On an armature winder, a winding form rides on two ball bearings at the front end of a spindle. This part keeps the bearings on the spindle.

- Datum: front face of the front bearing's inner ring; forward is positive.
- The inner ring has a 20 mm bore and is 28.6 mm across. The outer ring, which stands still, begins at 28.7 mm.
- The spindle ends 0.2 mm behind the datum and has an M8 thread on its axis.
- The still form surrounds the space ahead with a 40 mm bore, and closes it at 12 mm.
- The spindle turns at up to 3000 rpm.
- If a wire snags the form while it opens, the air cylinder pulls the bearings against this part with 0.49 × π/4 × 25² = 240 N. The clamping force of the fastener comes on top.
- Dry air with enamel dust.
- Needed: 120 a year.

The part must press on a turning inner ring without touching the outer ring 0.05 mm beyond it. A plain washer turned from C45 bar does this, held by one M8 screw.

Its outside diameter is 27 mm. The 8.5 mm bore lets it sit up to 0.25 mm off centre, so its edge reaches 13.75 mm from the axis at most. The inner ring ends at 14.3 mm, so the washer cannot rub on the outer ring. Because the spindle stops 0.2 mm short, the washer bears on the ring and not on the spindle's end.

It is 3 mm thick. Under a 14 mm screw head the 240 N shears it at 240 / (π × 14 × 3) = 1.8 MPa. The screw's own clamping is the larger load and bends the washer across the 20 mm bore, which is why it is steel. Even so, it does not stand a fully tightened M8 screw: 25 N m clamps with 25 000 / (0.2 × 8) = 15.6 kN, and from the head's edge to the ring's bore that bends the washer at 15 600 × (10 - 7) / π / (18.5 × 3² / 6) = 537 MPa, where C45 yields at about 340 MPa. The screw is therefore tightened to 8 N m only, with thread lock. That clamps with 5 kN, twenty times the 240 N, and bends the washer at 172 MPa. With a head 4.4 mm high, 4.6 mm stays free in front. The edges are broken by 0.4 mm and the part is blackened.

The model, in OpenSCAD:

```openscad
// Nose washer.

$fn = 96;

bore_d = 8.5;
outside = 27;
length = 3;
edge = 0.4;

// A ring's turned profile, with its square corners broken by edge.
module ring_profile(outer_d, inner_d, height, edge) {
    ro = outer_d / 2;
    ri = inner_d / 2;
    polygon([
        [ri + edge, 0],
        [ro - edge, 0],
        [ro, edge],
        [ro, height - edge],
        [ro - edge, height],
        [ri + edge, height],
        [ri, height - edge],
        [ri, edge]
    ]);
}

rotate_extrude()
    ring_profile(outside, bore_d, length, edge);
```
